Design the left half of a toy's closed body. Datum: crankshaft axis at the seam; x aft, y up, z left, in mm.
- Right half: three 2 × 8 screws enter from the left at (-13.2, -14.6), (19.6, 9.8), (50.7, -14.6).
- Shaft: 6.8 diameter, shoulder z 9.8; crank from z 17.2, 9.0 hub from 12.3.
- Gear pins: 2 diameter, reaching z 10.1 to 11.1, at (17.2, -5.3) and (11.4, 0.9); hubs end at z 8.8.
- Motor: axis y 2.2, can x 23.3 to 48.3, 20.1 round, 15.1 over flats; end bosses 6.15 round and 1.7 long in front, 10.0 round and 2.3 long behind.
- Cell tray: deck y -23.2 to -21.9, out to z 14.7; lugs 5.9 wide at x 8.3 and 30.9, y -23.2 to -21.5, out to z 16.2; plus contact x 46.0 to 46.3, down to y -23.2.
- Snap-on bracket: holes 5.1 × 5.0 at (28.1, 0) and (42.8, 0), catch face z 17.9; hollow knuckle 9.6 round inside at (0, -23.3), flat on top at y -21.3, floor z 20.5.
- Head and tail: 1.5 walls slotted 4.9 × 10.2 at y -5.4, x -17.35 and 55.2.
- Cell door: 2.1 thick, outside at y -28.2, front edge x -8.2; M2 screw on the seam at x 51.1, with a clip 4.0 round on the door's inside and a nut 4.0 over flats at y -24.2 to -22.6.
- Switch slider: knob 3.4 along x by 4.0 through the floor at x -13.7, sliding 1.75 either way from the seam; its 1.2 thick slide lies on the floor, top y -25.4, front edge x -15.4.

Crank torque reaches 50 mN m. 100,000 a year.

The shell has to locate everything from one side, so I mould it in ABS with 1.5 mm walls and stand the ribs and bosses on the side wall, where they draw along z.

The shaft runs in a 7.0 mm bore, 2 mm long, starting at z 10.0. That leaves its shoulder 0.2 mm of end play. A collar outside stops at z 16.8, 0.4 mm short of the crank. The gear pins sit in blind holes to z 11.1, and three ribs cradle the motor. Pairs of ribs grip the tray's deck.

The bracket snaps on two split pegs, 4.9 × 4.8 mm, with barbs at z 18.0, just past its catch face. Windows under the barbs let the mould open straight. Head and tail close round a necked lug at each end.

The screw heads sink to z 2, so 6 mm of thread reaches the other half. A lip 0.6 mm wide and 0.8 mm high lines up the seam.

CAD program (build123d, mm):

```python
"""Left shell."""

import math
from functools import cache
from build123d import *

WALL = 1.5
RIB = 1.2
DRAFT = 1  # degrees, on faces that show
FINE_DRAFT = 0.6  # degrees, on ribs, bores and fits
PLAY = 0.1  # a side, between mouldings
LIP_W, LIP_H, LIP_END = 0.6, 0.8, -20.5  # the step along each seam, and where the body's ends
BODY_FRONT, BODY_REAR, BODY_BOTTOM, BODY_TOP = -17.2, 55, -28.2, 14
BODY_MID = (BODY_FRONT + BODY_REAR) / 2
BODY_HALF, BODY_SHOULDER, BODY_CORNER, BODY_CROWN, BODY_EDGE, BOTTOM_EDGE = 12, 0.9, 12, 280, 3.5, 1
BULGE_L, BULGE_TOP, BULGE_DIP, BULGE_HALF, BULGE_CORNER, BULGE_EDGE, BLEND = 61.6, -7.6, 2.1, 16.5, 7, 3, 0.6
DOOR_FRONT, DOOR_T, DOOR_GAP = -8.2, 2.1, 0.25
DOOR_TOP = BODY_BOTTOM + DOOR_T
COLLAR_D, COLLAR_BORE, COLLAR_END = 13.3, 9.7, 16.8
PEGS = [(28.1, 0), (42.8, 0)]
PEG_W, PEG_HEAD, PEG_FLATS, PEG_SPLIT, PEG_BARB, PEG_TIP = 4.9, 5.9, 4.8, 1.7, 18, 20
STUB_Y, STUB_L, STUB_H, STUB_END, STUB_SLOT = -23.4, 8.8, 3.8, 20.4, (6, 1.6)  # steadies the bracket's knuckle
CATCHES, CATCH_W, CATCH_Y, TAB_BOTTOM, SLIT = (8.3, 30.9), 6.1, (-24.1, -19.3), -21.3, 1  # windows for the tray's lugs, each under a tab
LUG_Y, LUG_NECK, LUG_PLATE, LUG_STAND = -5.4, (4.7, 10), (8, 13), 1.9  # for head and tail; (high, wide)
SCREWS = [(-13.2, -14.6), (19.6, 9.8), (50.7, -14.6)]
SCREW_RECESS = 4.4
SCREW_SEAT = 2
SCREW_CLEAR = 2.3
RECESS_BOSS = 6
DOOR_SCREW_X = 51.1
CLIP_ROOM = (4.5, 0.7)
NUT_Y, NUT_FLATS, NUT_H = -24.2, 4, 1.6  # ISO 4032 M2
MOTOR_X, MOTOR_Y = 23.3, 2.2  # the can's front face and the axis
MOTOR_D = 20.1
MOTOR_FLATS = 15.1
MOTOR_L = 25
MOTOR_BOSS = (6.15, 1.7)
MOTOR_REAR_BOSS = (10, 2.3)
CRADLE_MIDDLE, CRADLE_LOW, CRADLE_END = 12, (-2.6, -7.4, -5), 1.6  # the motor's three ribs
MODULE = 0.5
LAST_MODULE = 0.6
WORM_WHEEL_TEETH, PINION_TEETH, MIDDLE_TEETH, OUTPUT_TEETH = 20, 10, 24, 28
WORM_PITCH_D = 5
OUTPUT_Z = (5.9, 8.6)
HUB_Z = (-4, 8.8)
END_PLAY = 0.2
PIN_D = 2
PIN_BOSS = 4.4
PIN_FLOORS = (-9.4, 11.1)
WORM_WHEEL_AT = (17.2, MOTOR_Y - (WORM_PITCH_D + MODULE * WORM_WHEEL_TEETH) / 2)
MIDDLE_CENTRES, LAST_CENTRES = MODULE * (PINION_TEETH + MIDDLE_TEETH) / 2, LAST_MODULE * (PINION_TEETH + OUTPUT_TEETH) / 2
SPAN = math.hypot(*WORM_WHEEL_AT)
MIDDLE_WAY = math.asin(WORM_WHEEL_AT[1] / SPAN) + math.acos((LAST_CENTRES**2 + SPAN**2 - MIDDLE_CENTRES**2) / (2 * LAST_CENTRES * SPAN))
MIDDLE_AT = (LAST_CENTRES * math.cos(MIDDLE_WAY), LAST_CENTRES * math.sin(MIDDLE_WAY))
GEAR_PINS = [WORM_WHEEL_AT, MIDDLE_AT]
BEARING_D = 7
FLANGE_Z = (OUTPUT_Z[1], OUTPUT_Z[1] + 1.2)
BAY_REAR = 46.3
DECK_Y, DECK_T, DECK_HALF, DECK_RAILS = -23.2, 1.3, 14.7, [(-6.5, -3.5), (14, 21), (37, 44)]
RAIL_GRIP = 2
RAIL_LEAD_IN = 0.7
DECK_TOP = DECK_Y + DECK_T
LEDGE_Y = DECK_Y - 0.2
SLIDER_X = -13.7
SLIDER_W = 3.4
SLIDER_L = 4
SWITCH_TRAVEL = 3.5
SLIDE_T = 1.2
SLIDE_LAP = 0.9
SLIDER_REACH = (SLIDER_L + SWITCH_TRAVEL) / 2 + PLAY / 2
SLIDE_FRONT, SLIDE_TOP = SLIDER_X - SLIDER_W / 2, BODY_BOTTOM + WALL + PLAY + SLIDE_T
RAIL_Y = SLIDE_TOP + 3 * PLAY  # under the slide's rails at the seam, from where their draft closes the way
PAD_RECESS = 7.4


def profile(*corners):
    """A closed outline. A corner is (x, y, radius, bow); bow bends the edge to the next corner to its left."""
    corners = [(*c, 0, 0)[:4] for c in corners]
    with BuildSketch() as sketch:
        with BuildLine():
            for a, b in zip(corners, corners[1:] + corners[:1]):
                SagittaArc(a[:2], b[:2], a[3]) if a[3] else Line(a[:2], b[:2])
        make_face()
        for x, y, radius, _ in corners:
            if radius:
                fillet(sketch.vertices().sort_by_distance((x, y, 0))[0], radius)
    return sketch.sketch


def both_sides(*corners):
    """An outline that is symmetric about x = 0, from its corners on the right."""
    corners = [(*c, 0, 0)[:4] for c in corners]
    back = [(-x, y, r, corners[k - 1][3] if k else 0) for k, (x, y, r, _) in enumerate(corners)][::-1]
    return profile(*corners, *back)


def disc(d, at=(0, 0), flats=None, turn=0):
    """A circle; flats trims it to that height."""
    with BuildSketch() as sketch:
        with Locations(at[:2]):
            Circle(d / 2)
            if flats:
                Rectangle(2 * d, flats, rotation=turn, mode=Mode.INTERSECT)
    return sketch.sketch


def rect(x0, x1, y0, y1, radius=0):
    return profile((x0, y0, radius), (x1, y0, radius), (x1, y1, radius), (x0, y1, radius))


def hexagon(flats, at=(0, 0)):
    """With its flats toward x."""
    with BuildSketch() as sketch:
        with Locations(at):
            RegularPolygon(flats / 2, 6, major_radius=False, rotation=30)
    return sketch.sketch


def belt(circles, by=0):
    """A smooth outline anticlockwise round circles (x, y, radius, span), drawn by inside them.

    A tangent leads to the next circle, or an arc of radius span. Negative radii are hollow.
    """
    circles = [(Vector(x, y), r - by, span[0] - by if span else None) for x, y, r, *span in circles]
    left = lambda v: Vector(-v.Y, v.X)
    normals = []
    for (a, ra, span), (b, rb, _) in zip(circles, circles[1:] + circles[:1]):
        gap, way = (b - a).length, (b - a).normalized()
        if span:
            along = ((span - ra) ** 2 - (span - rb) ** 2 + gap**2) / (2 * gap)
            centre = a + way * along + left(way) * math.copysign(math.sqrt((span - ra) ** 2 - along**2), span)
            normals.append(((a - centre) / (span - ra), (b - centre) / (span - rb)))
        else:
            lean = (ra - rb) / gap
            normals.append((way * lean - left(way) * math.sqrt(1 - lean**2),) * 2)
    with BuildSketch() as sketch:
        with BuildLine():
            for k, (a, ra, span) in enumerate(circles):
                (b, rb, _), arrive, (leave, meet) = circles[(k + 1) % len(circles)], normals[k - 1][1], normals[k]
                TangentArc(a + arrive * ra, a + leave * ra, tangent=left(arrive))
                if span:
                    TangentArc(a + leave * ra, b + meet * rb, tangent=left(leave))
                else:
                    Line(a + leave * ra, b + meet * rb)
        make_face()
    return sketch.sketch


ALONG_X = Plane((0, 0, 0), (0, 0, 1), (-1, 0, 0))  # sketched as (z, y), raised toward -x
ALONG_Y = Plane((0, 0, 0), (1, 0, 0), (0, 1, 0))  # sketched as (x, -z), raised toward +y


def prism(outline, start, end, taper=0, edge=0, plane=Plane.XY):
    """The outline extruded from start to end, narrowing by taper degrees; edge rounds the far rim."""
    solids = []
    for face in outline.faces():
        with BuildPart() as feature:
            extrude(face, amount=abs(end - start), dir=(0, 0, 1))
            if taper:
                draft([side for side in feature.faces() if abs(side.normal_at().Z) < 0.5], Plane.XY, taper)
            if edge:
                fillet(feature.faces().sort_by(Axis.Z)[-1].outer_wire().edges(), edge)
        solids.append(plane.offset(start) * (feature.solid() if end > start else feature.solid().mirror(Plane.XY)))
    return Part(solids)


def boss(outline, start, end, taper=0, edge=0, plane=Plane.XY):
    add(prism(outline, start, end, taper, edge, plane))


def pocket(outline, start, end, taper=0, edge=0, plane=Plane.XY):
    add(prism(outline, start, end, taper, edge, plane), mode=Mode.SUBTRACT)


def turned(*corners):
    """A solid of revolution about z, from its corners (radius, z)."""
    with BuildPart() as feature:
        with BuildSketch(Plane.XZ):
            add(profile(*corners))
        revolve(axis=Axis.Z)
    return feature.solid()


def funnel(x0, x1, y0, y1, z, size):
    """The chamfer round the mouth of a square pocket that runs on along z."""
    return prism(rect(x0 - size, x1 + size, y0 - size, y1 + size), z, z + size, 45)


def barbed_head(d, barb, tip):
    """The head of a split post: a short land, then a lead-in of about 30 degrees."""
    return turned((0, barb), (d / 2, barb), (d / 2, barb + 0.5), (d / 2 - 0.85, tip), (0, tip))


def body_outline(by=0):
    """The side view, run on below the bottom."""
    front, rear = BODY_FRONT + BODY_CORNER, BODY_REAR - BODY_CORNER
    return belt([(front, BODY_BOTTOM - 2, BODY_CORNER), (rear, BODY_BOTTOM - 2, BODY_CORNER),
                 (rear, BODY_SHOULDER, BODY_CORNER, BODY_CROWN), (front, BODY_SHOULDER, BODY_CORNER)], by)


def blend(part, outline):
    """Rounds the foot of what stands on the body's side, within that outline."""
    side = part.faces().filter_by(Plane.XY).filter_by_position(Axis.Z, BODY_HALF - 0.01, BODY_HALF + 0.01)
    fillet([e for e in side.edges() if outline.face().is_inside((e @ 0.5).project_to_plane(Plane.XY))], BLEND)


@cache
def body_skin(by=0):
    """Half the body as one solid, or what lies that far inside its skin."""
    below, front, rear = BODY_BOTTOM - 10, BODY_MID - BULGE_L / 2 + by, BODY_MID + BULGE_L / 2 - by
    bulge = profile((front, below), (front, BULGE_TOP - by, BULGE_CORNER - by, -BULGE_DIP), (rear, BULGE_TOP - by, BULGE_CORNER - by), (rear, below))
    with BuildPart() as skin:
        boss(body_outline(by), 0, BODY_HALF - by, DRAFT, BODY_EDGE - by)
        boss(bulge, BODY_HALF - 3, BULGE_HALF - by, DRAFT, BULGE_EDGE - by)
        if not by:
            blend(skin, bulge)
        add(prism(rect(-50, 100, BODY_BOTTOM + by, 50), 0, 20, FINE_DRAFT), mode=Mode.INTERSECT)
        if not by:
            fillet([e for e in skin.faces().sort_by(Axis.Y)[0].edges() if e.center().Z > 0.1], BOTTOM_EDGE)
    return skin.part


def door_opening():
    return prism(rect(DOOR_FRONT - DOOR_GAP - 1.5 * PLAY, BODY_REAR + 4, BODY_BOTTOM - 4, DOOR_TOP + DOOR_GAP), -2, BULGE_HALF + 1, FINE_DRAFT)


def peg_section(play=0):
    return disc(PEG_HEAD + 2 * play, flats=PEG_FLATS + 2 * play) & rect(-PEG_W / 2 - play, PEG_W / 2 + play, -5, 5)


def peg():
    """Two prongs, each with a barb that points along x."""
    with BuildPart() as part:
        add(Rot(0, 0, 90) * barbed_head(PEG_HEAD, PEG_BARB, PEG_TIP))
        add(prism(rect(-5, 5, -PEG_FLATS / 2, PEG_FLATS / 2), PEG_BARB, PEG_TIP), mode=Mode.INTERSECT)
        boss(peg_section(), PEG_BARB, BODY_HALF, -FINE_DRAFT)
        pocket(rect(-PEG_SPLIT / 2, PEG_SPLIT / 2, -5, 5), PEG_TIP, BODY_HALF, FINE_DRAFT)
    return part.part


def peg_windows():
    """The openings through which the mould reaches the undersides of the barbs."""
    pair = (disc(PAD_RECESS) & rect(-5, 5, -2, 2)) - rect(-PEG_W / 2, PEG_W / 2, -5, 5)
    return [Pos(at) * prism(pair, PEG_BARB, BODY_HALF - 3, -FINE_DRAFT) for at in PEGS]


def side_openings():
    """The windows for the tray's lugs, each with two slits that leave a tab above it, and the slot in the stub."""
    side, tab, (low, high) = CATCH_W / 2, CATCH_W / 2 - SLIT, CATCH_Y
    window = both_sides((tab, TAB_BOTTOM), (tab, high, 0.45), (side, high, 0.45), (side, low, 0.3))
    return rect(-STUB_SLOT[0] / 2, STUB_SLOT[0] / 2, STUB_Y - STUB_SLOT[1] / 2, STUB_Y + STUB_SLOT[1] / 2, 0.3) + [Pos(x, 0) * window for x in CATCHES]


def lug_section(size, play=0):
    """Half of a lug, seen along the body."""
    high, wide = size[0] / 2 + play, size[1] / 2 + play
    return profile((0, LUG_Y - high), (wide, LUG_Y - high + 0.1, high - 0.3), (wide, LUG_Y + high - 0.1, high - 0.3), (0, LUG_Y + high))


def lug():
    """Half of the front lug: a neck and a plate, cored from the seam."""
    plate = BODY_FRONT - LUG_STAND
    with BuildPart() as part:
        boss(lug_section(LUG_PLATE), -plate, WALL - plate, plane=ALONG_X)
        add(prism(rect(plate - WALL, plate, -20, 20), 0, 10, DRAFT), mode=Mode.INTERSECT)
        boss(lug_section(LUG_NECK), -BODY_FRONT - 0.5, 0.5 - plate, plane=ALONG_X)
    return part.part


def standing(outline, end, foot=BODY_HALF - 1):
    """A rib or boss that stands on the side wall and reaches in to end."""
    boss(outline, end, foot, -FINE_DRAFT)


def trim_to_shell():
    add(body_skin(WALL / 2), mode=Mode.INTERSECT)


def motor_cradle():
    """Three ribs: round the front boss, the can and the rear boss"""
    rear = MOTOR_X + MOTOR_L
    places = (MOTOR_X - 1.5 * PLAY - RIB, MOTOR_X + CRADLE_MIDDLE, rear + 1.5 * PLAY)
    seats = (disc(MOTOR_BOSS[0] + PLAY), disc(MOTOR_D + PLAY, flats=MOTOR_FLATS + PLAY), disc(MOTOR_REAR_BOSS[0] + PLAY))
    with BuildPart() as cradle:
        for x, low, seat in zip(places, CRADLE_LOW, seats):
            standing(rect(x, x + RIB, low, BODY_TOP), CRADLE_END)
            pocket(Pos(0, MOTOR_Y) * seat, 0.5 - x, -x - RIB - 0.5, plane=ALONG_X)
        add(funnel(places[0] + RIB, places[2], MOTOR_Y - MOTOR_FLATS / 2, MOTOR_Y + MOTOR_FLATS / 2, CRADLE_END, 0.5), mode=Mode.SUBTRACT)
    return cradle.part


def slide_rail():
    """Holds the slide's front edge down"""
    low, edge = RAIL_Y, SLIDE_FRONT + SLIDE_LAP
    with BuildPart() as rail:
        standing(rect(BODY_FRONT, edge, low, low + SLIDE_T), 0)
        add(funnel(BODY_FRONT, edge + 1, low - SLIDE_T, low, 0, 0.5) & body_skin(WALL), mode=Mode.SUBTRACT)
    return rail.part


def nut_holder():
    """Half of the pocket in which the door's nut is trapped, over a recess for the screw's clip"""
    left, right, top = DOOR_SCREW_X - NUT_FLATS / 2 - PLAY, DOOR_SCREW_X + NUT_FLATS / 2 + PLAY, NUT_Y + NUT_H + 0.2
    with BuildPart() as holder:
        standing(rect(left - 1, BODY_REAR, DOOR_TOP - 0.5, top + RIB), 0, BULGE_HALF)
        pocket(hexagon(NUT_FLATS + PLAY, (DOOR_SCREW_X, 0)), NUT_Y, top, plane=ALONG_Y)
        add(funnel(left + PLAY / 2, right - PLAY / 2, NUT_Y, top, 0, 0.3), mode=Mode.SUBTRACT)
        pocket(rect(left + 0.6, right - 0.6, NUT_Y + 0.1, top - 0.1), 0, BODY_HALF - 2.5, FINE_DRAFT)
        pocket(disc(SCREW_CLEAR, (DOOR_SCREW_X, 0)), DOOR_TOP - 1, top + 2, plane=ALONG_Y)
        pocket(disc(CLIP_ROOM[0], (DOOR_SCREW_X, 0)), DOOR_TOP - 1, DOOR_TOP + CLIP_ROOM[1], plane=ALONG_Y)
    return holder.part


def deck_rails():
    """Pairs of ribs above and below the tray's deck, with a lead-in"""
    low, high, mouth = DECK_Y - PLAY / 2, DECK_TOP + PLAY / 2, DECK_HALF - RAIL_GRIP
    with BuildPart() as rails:
        standing(Sketch([rect(x0, x1, y, y + RIB) for x0, x1 in DECK_RAILS for y in (low - RIB, high)]), mouth, BULGE_HALF - 1)
        add(funnel(BODY_FRONT, BODY_REAR, low, high, mouth, RAIL_LEAD_IN), mode=Mode.SUBTRACT)
    return rails.part


def shell_ribs():
    with BuildPart() as ribs:
        add([motor_cradle(), slide_rail(), nut_holder(), deck_rails()])
        standing(disc(BEARING_D + 2 * RIB), FLANGE_Z[1] + END_PLAY)
        standing(rect(BAY_REAR - 0.6, BAY_REAR + 2, LEDGE_Y - RIB, LEDGE_Y), 0, BULGE_HALF - 0.5)  # under the plus contact
        trim_to_shell()
    return ribs.part


def lead_in(d, start, end, chamfer=0.3):
    """A bore along z, d across at its end, that widens by the draft to a chamfered mouth."""
    mouth = d / 2 + (end - start) * math.tan(math.radians(FINE_DRAFT))
    return turned((0, start), (mouth + chamfer, start), (mouth, start + chamfer), (d / 2, end), (0, end))


def slider_slot():
    return prism(rect(SLIDER_X - SLIDER_W / 2 - 0.2, SLIDER_X + SLIDER_W / 2 + 0.2, BODY_BOTTOM - 1, BODY_BOTTOM + WALL + 0.5), 0, SLIDER_REACH)


def wall_openings():
    return prism(side_openings(), STUB_END, BULGE_HALF - WALL - 0.5, FINE_DRAFT)


@cache
def shell_half():
    """What the two shells share."""
    stub = rect(-STUB_L / 2, STUB_L / 2, STUB_Y - STUB_H / 2, STUB_Y + STUB_H / 2, 1.3)
    lug_cores = [rect(x - 1, x + 1, LUG_Y - 1, LUG_Y + 1, 0.4) for x in (BODY_FRONT - LUG_STAND + 0.7, BODY_REAR + LUG_STAND - 0.7)]
    with BuildPart() as shell:
        add(body_skin())
        boss(disc(COLLAR_D), BODY_HALF - 0.5, COLLAR_END, DRAFT, 0.8)
        blend(shell, disc(COLLAR_D))
        boss(stub, BULGE_HALF - 0.5, STUB_END, DRAFT, 0.3)
        add(body_skin(WALL), mode=Mode.SUBTRACT)
        add([shell_ribs(), lug(), lug().mirror(Plane.YZ.offset(BODY_MID)), *[Pos(at) * peg() for at in PEGS]])
        add([prism(disc(COLLAR_BORE), COLLAR_END, BODY_HALF, DRAFT), lead_in(BEARING_D, FLANGE_Z[1] + END_PLAY, BODY_HALF + 1), *peg_windows(), wall_openings(),
             prism(Sketch(lug_cores), 0, LUG_NECK[1] / 2 - WALL, DRAFT), slider_slot(), door_opening()], mode=Mode.SUBTRACT)
    return shell.part


def shell_lip(play=0):
    """The inner part of the wall at the seam: the left shell's lip or, with play, the right one's rebate."""
    return (body_outline(WALL - LIP_W - play) - body_outline(WALL + 2 * play)) & rect(-50, 100, LIP_END - play, 50)


def pin_holes(mouth, floor):
    return [Pos(at) * lead_in(PIN_D + PLAY / 2, mouth, floor) for at in GEAR_PINS]


def screw_recesses():
    return [prism(disc(SCREW_RECESS + 0.1, at), BULGE_HALF, SCREW_SEAT, FINE_DRAFT) for at in SCREWS]


mouth = HUB_Z[1] + END_PLAY
with BuildPart() as bosses:
    standing(Sketch([disc(PIN_BOSS, at) for at in GEAR_PINS]), mouth)
    standing(Sketch([disc(RECESS_BOSS, at) for at in SCREWS]), 0, BULGE_HALF)
    trim_to_shell()
with BuildPart() as shell:
    add([shell_half(), bosses.part, prism(shell_lip(), 0, -LIP_H)])
    add([*pin_holes(mouth, PIN_FLOORS[1]), *screw_recesses(), *[prism(disc(SCREW_CLEAR, at), 0, SCREW_SEAT) for at in SCREWS]], mode=Mode.SUBTRACT)

result = shell.part
```
